A forklift's mast arrives at the truck on a crane, from the front, and has to hang in place before anyone can bolt it. Two of these parts, 704 mm apart, locate it and then carry it.

- Each sits in a reamed 20 mm hole through the truck's 20 mm front bulkhead and must stay there while the mast is off.
- The mast's lower cross-member, 20 mm thick, lies flat against the bulkhead's front face. Its matching holes are 20.5 mm.
- The mast swings a few millimetres on the crane and must find its own way on.
- Weight of mast and load: 10 kN downward on each.
- Nothing may stand out behind the bulkhead.
- Damp cold store at -25 °C; 400 a year.

10 kN across a 20 mm pin is 10,000 / 316 = 32 MPa in shear, so plain C45 is ample and the diameter can follow the holes. I turn the pin from bar and zinc-plate it against the damp.

The body is 20.05 mm, which presses into the reamed bulkhead and holds there by itself. In the mast's 20.5 mm hole it leaves 0.45 mm of play, enough for two welded parts to go together. The full diameter runs on through both plates, to 40 mm from the rear end, so the load crosses their joint on solid pin.

Ahead of that, a 10 mm cone narrows to 12 mm. It catches the hole when the hanging mast is up to 4 mm off centre. A small taper at the other end, 1 mm per side over 2 mm, starts the pin into its press fit. That end finishes flush with the bulkhead's rear face.

The pins carry the mast's weight but don't hold it back against the bulkhead. Its weight lies ahead of the bulkhead and well above the pins, so on them alone it would tip forward and slide off. The crane must keep hold of it until the bolts are tight.

The model, in FreeCAD:

```python
"""Mast pin."""

import FreeCAD as App
import Part
from FreeCAD import Vector

WALL_T = 20
TIE_T = 20
MAST_PIN_D = 20


def turned(*points):
    """A profile of (diameter, z), revolved about z."""
    corners = [Vector(d / 2, 0, z) for d, z in points]
    profile = Part.Face(Part.makePolygon(corners + corners[:1]))
    return profile.revolve(Vector(0, 0, 0), Vector(0, 0, 1), 360)


def make_mast_pin():  # the mast is set on two of these and stays on the crane until it is bolted; they carry its weight and load
    d = MAST_PIN_D + 0.05
    return turned((0, 0), (d - 2, 0), (d, 2), (d, WALL_T + TIE_T), (d - 8, WALL_T + TIE_T + 10), (0, WALL_T + TIE_T + 10))


result = make_mast_pin()
Part.show(result)
```
